Each drive wheel's 12 mm shaft runs in two 6001 bearings, and we need the piece that keeps the stack apart. The same piece goes in two places.

Measured outward from the inner bearing's outer side: the second bearing runs from 11 to 19 mm, and the wheel's hub starts at 30 mm. The housing's shoulders between the two outer rings are only 10.6 mm apart. An M8 nut clamps the whole stack with up to 5 kN.

A 16 x 30 x 7 lip seal sits from 19 to 26 mm and runs on the outer piece at 38 rpm, in wet grass and grit. Water mustn't creep along the shaft underneath it either. Four per mower, 400,000 a year.

The nut's force has to pass through the inner rings only. At 11 mm the piece is 0.4 mm longer than the housing's shoulders are apart, so the balls stay free of the clamp.

It is turned from 303 stainless tube: it can't rust under the seal, and it cuts quickly. The outside is 16 mm for the lip, with 0.4 mm chamfers so that the seal slides on unhurt. 303 is soft for a seal track, but the lip rubs at only 32 mm/s (π x 16 x 38/60). Wear in grit is still to be tested. Turning alone leaves a fine spiral on the outside, which can draw water under the lip. So the outside is plunge-ground after turning, to Ra 0.2 to 0.8 µm: the grinding wheel goes straight in, without travelling along the piece, and leaves no spiral. Only the outer piece meets a lip, but both places take the same piece, so all 400,000 a year are ground. The model shows the size after grinding.

The bore has 0.1 mm of play on the shaft. A recess at one end, 13.6 mm wide and 1.4 deep, takes a 12 x 1 O-ring and squeezes it by 20%, which shuts the way along the shaft. That end is the weakest section: 5,000 N / 36 mm² = 139 MPa, below the steel's yield of about 200.

The part in CadQuery (millimetres):

```python
"""Spacer. z points outward; z = 0 is the recessed end, which lies against a bearing: at 0 mm for the inner piece, at 19 mm for the outer one."""

import cadquery as cq

SHAFT_D = 12
SPACER = (16, 11)  # the outside is plunge-ground to this size, Ra 0.2 to 0.8 µm, for the seal's lip
SPACER_PLAY = 0.1
SPACER_RECESS = (13.6, 1.4)

d, length = SPACER
spacer = (
    cq.Workplane("XY")
    .circle(d / 2)
    .extrude(length)
    .faces("<Z or >Z")
    .edges()
    .chamfer(0.4)
    .cut(cq.Workplane("XY").circle((SHAFT_D + SPACER_PLAY) / 2).extrude(length))
    # the recess takes an O-ring 12 x 1, which closes the gap between spacer and shaft
    .cut(cq.Workplane("XY").circle(SPACER_RECESS[0] / 2).extrude(SPACER_RECESS[1]))
)

result = spacer
```
